We need the body of an air-operated clamp that grips a 12 mm shaft from both sides, under a slide table. Datum: shaft axis at mid-length; x across, y rearward, z up.

- Table: face at z 18, four M5 on 15 x 15.
- Cylinders: x ±15.625, z 0, loaded from the front. Bore 15, ending at y -1.9. Caps: M17 x 0.75, 30° cone from y -13.9, ring seat 15.5, inner face at y -11.4.
- Behind each piston: 12.5 spring seated at y 3.1, then an 8 mm wedge reaching y 17.
- Jaws: across at y 10.5, guides 11 and 13.5, step at x ±7.9. M14 x 0.5 plugs behind them each carry 2,500 N outward.
- Dowels: 2 mm, upright at x ±12.8, y 5.97, z -8 to 8.
- Air: 6 bar, M5 inlet and vent on either side.

Room is 55 x 45 x 32 mm, in damp workshop air. Make 1,000 a year from bar, without casting tools.

The plugs push the two legs apart with 2,500 N, so the bridge over the shaft slot sets the stiffness. I make it 10.25 mm thick and 37 mm long. The jaws push 10.5 mm behind its middle, so it bends sideways too. Upright bending gives 50 MPa, sideways bending 11 and tension 7, together about 68 MPa at the rear, low for C45, and steel gives a third as much as aluminium.

The block is milled from bar to 50 x 37 x 27.5 mm and nickel plated against damp. Each leg is 18.75 mm wide, which leaves 1.9 mm beside the 15 mm bore and 0.9 mm beside the cap's thread. The wedge's tunnel stops 1.2 mm short of the rear face, so that end needs no plug.

The long passages are straight drillings from open faces. The air drilling crosses the bridge and drops into each cylinder through a 0.8 mm slot, placed ahead of the true bore so that the piston seal never works over it. Cones lead both seals in. The jaw's two guide diameters are bored from one side in one set-up, so they stay in line.

The model, in build123d:

```python
"""Housing. Here z = 0 is the underside; the shaft's axis lies at z = 9.5."""

from math import radians, tan
from build123d import *

WIDTH, LENGTH, HEIGHT, EDGE = 50, 37, 27.5, 0.4
SLOT_W, ARCH_Z = 12.5, 11
AXIS_Z = HEIGHT - 18  # shaft, jaws and cylinders lie level
FRONT, CYL_X = -LENGTH / 2, (WIDTH + SLOT_W) / 4  # a cylinder in the middle of each leg
M3, M5 = (3, 0.5), (5, 0.8)  # ISO 261: diameter, pitch
TAP_LEAD, TAP_ROOM = 2, 1.5  # pitches that a bottoming tap goes past the full thread, and the core past the tap
MOUNT_PITCH, MOUNT_SINK = 15, 5.7  # four M5 for the slide table
MOUNT_FULL = 6  # depth of full thread
RISER_X, VENT_Y, RISER_SINK = 13, 14, 3.9  # two M3 over the upright vent drillings
RISER_FULL = 4
RISER_DRILL = 15
FEED_Y, PORT_Z, DUCT_D = FRONT + 6.25, HEIGHT - 7, 2.5  # air and vent drillings across the bridge
PORT_FULL = 5
PORT_SINK = 5.3
INLET_D, INLET_W, INLET_RISE, INLET_SHIFT = 10.5, 0.8, 5.25, 1.5  # slot up to the air drilling, behind the cap's ring and ahead of the cylinder's lead-in
CAP_SINK = 17.2
CAP_DOWN = 0.2
CAP_THREAD, CAP_FULL, CAP_DRILL = (17, 0.75), 2.5, 4.6  # DIN 13; the tap's chips fall on into the cylinder; pitch and depths
SEAT_MOUTH, SEAT_D, SEAT_DEPTH, LEAD_ANGLE = 16.2, 15.5, 7.6, 30  # one cone leads the ring in and seats the cap
CAP_L = 6.9
BREAK = 0.15
LEAD_SLOPE = tan(radians(LEAD_ANGLE))
BORE, BORE_MOUTH, STROKE = 15, 15.45, 5
PISTON_L = 4.5
HUB_L = 3
SPRING_D = 12.5
SPRING_L = 10
PISTON_Y = FRONT + CAP_DOWN + CAP_L
SPRING_Y = PISTON_Y + PISTON_L
WEDGE_Y = SPRING_Y + HUB_L
BORE_DEPTH = SPRING_Y - FRONT + STROKE
POCKET_D, POCKET_DEPTH = SPRING_D + 0.5, SPRING_Y - FRONT + SPRING_L
WEDGE_D = 8
SHANK_L = 3.4
TONGUE_L = 12.5
JAW_Y = 10.5
TUNNEL_D, TUNNEL_DEPTH = WEDGE_D + 0.5, WEDGE_Y - FRONT + SHANK_L + TONGUE_L + STROKE + 0.3
PLUG_THREAD = (14, 0.5)
PLUG_FULL = 3.75
PLUG_SINK = 14.2
CROSS_FLOOR_X = 7.9
GUIDE_D = 11
FORK_W = 7
PIN_D = 2
PIN_L = 16
PIN_DOWN = 1.5
PIN_PILOT = 1.8
PIN_X, PIN_DEPTH, PIN_PLAY = 12.8, PIN_DOWN + PIN_L + 0.5, 0.03  # upright dowels; the front of the jaw's 7 mm fork slides past them, in x
PIN_Y = JAW_Y - FORK_W / 2 - PIN_PLAY - PIN_D / 2
DOWN = (Align.CENTER, Align.CENTER, Align.MAX)
SIDES, FLIP = (1, -1), Rot(180, 0, 0)  # right, left; turned over


def point(d, angle=140):
    """Length of a drill's point."""
    return d / 2 / tan(radians(angle / 2))


def hole(d, depth, sink=0, angle=180):
    """Cuts a blind hole down from each current location, with its countersink and the drill's point."""
    Cylinder(d / 2, depth, align=DOWN, mode=Mode.SUBTRACT)
    if sink:
        Cone(d / 2, sink / 2, (sink - d) / 2, align=DOWN, mode=Mode.SUBTRACT)
    if angle < 180:
        with Locations((0, 0, -depth)):
            Cone(0, d / 2, point(d, angle), align=DOWN, mode=Mode.SUBTRACT)


def lead_in(d, mouth):
    """Cuts the cone that leads a seal into a bore."""
    Cone(d / 2, mouth / 2, (mouth - d) / 2 / LEAD_SLOPE, align=DOWN, mode=Mode.SUBTRACT)


def tap_depth(thread, full):
    return full + TAP_LEAD * thread[1]


def core_depth(thread, full):
    return tap_depth(thread, full) + TAP_ROOM * thread[1]


def tapped_hole(thread, full, sink, drill_depth=0, angle=140):
    hole(thread[0], tap_depth(thread, full), sink)
    hole(thread[0] - thread[1], drill_depth or core_depth(thread, full), angle=angle)


def along(side, y, x=CYL_X):
    """A place on a cylinder's axis: z rearward, x outward."""
    return Plane((side * x, y, AXIS_Z), (side, 0, 0), (0, 1, 0)).location


def across(side, x, y=JAW_Y, z=AXIS_Z):
    """A place on a cross hole's axis: z outward, x rearward."""
    return Plane((side * x, y, z), (0, 1, 0), (side, 0, 0)).location


with BuildPart() as housing:
    with BuildSketch(Plane.XZ) as outline:
        Rectangle(WIDTH, HEIGHT, align=(Align.CENTER, Align.MIN))
        SlotCenterToCenter(2 * ARCH_Z, SLOT_W, rotation=90, mode=Mode.SUBTRACT)
        levels = outline.vertices().group_by(Axis.Y)
        chamfer(levels[0] + levels[-1], EDGE)
    extrude(amount=LENGTH / 2, both=True)
    ends = housing.edges().group_by(Axis.Y)
    chamfer(ends[0] + ends[-1], EDGE)
    with Locations((0, 0, HEIGHT)):
        with GridLocations(MOUNT_PITCH, MOUNT_PITCH, 2, 2):
            tapped_hole(M5, MOUNT_FULL, MOUNT_SINK)
        with Locations((RISER_X, VENT_Y), (-RISER_X, VENT_Y)):
            tapped_hole(M3, RISER_FULL, RISER_SINK, RISER_DRILL)
    for side in SIDES:
        with Locations(along(side, FRONT) * FLIP):  # cylinder
            tapped_hole(CAP_THREAD, CAP_FULL, CAP_SINK, CAP_DRILL, 180)
            hole(SEAT_D, SEAT_DEPTH)
            hole(BORE, BORE_DEPTH)
            hole(POCKET_D, POCKET_DEPTH)
            hole(TUNNEL_D, TUNNEL_DEPTH)
            with Locations((0, 0, -CAP_DRILL)):
                lead_in(SEAT_D, SEAT_MOUTH)
            with Locations((0, 0, -SEAT_DEPTH)):
                lead_in(BORE, BORE_MOUTH)
        with Locations(Pos(-side * INLET_SHIFT, 0, INLET_RISE) * along(side, FRONT + SEAT_DEPTH)):
            hole(INLET_D, INLET_W)
        with Locations(across(side, WIDTH / 2)):  # cross bore
            tapped_hole(PLUG_THREAD, PLUG_FULL, PLUG_SINK, WIDTH / 2 - CROSS_FLOOR_X, 180)
            hole(GUIDE_D, WIDTH / 2)
        with Locations([across(side, WIDTH / 2, y, PORT_Z) for y in (FEED_Y, VENT_Y)]):  # ports
            tapped_hole(M5, PORT_FULL, PORT_SINK)
            hole(DUCT_D, WIDTH / 2)
        with Locations(Pos(side * PIN_X, PIN_Y) * FLIP):
            hole(PIN_D, PIN_DEPTH, PIN_D + 2 * BREAK)
            hole(PIN_PILOT, PIN_DEPTH + 0.5, angle=140)

result = housing.part
```
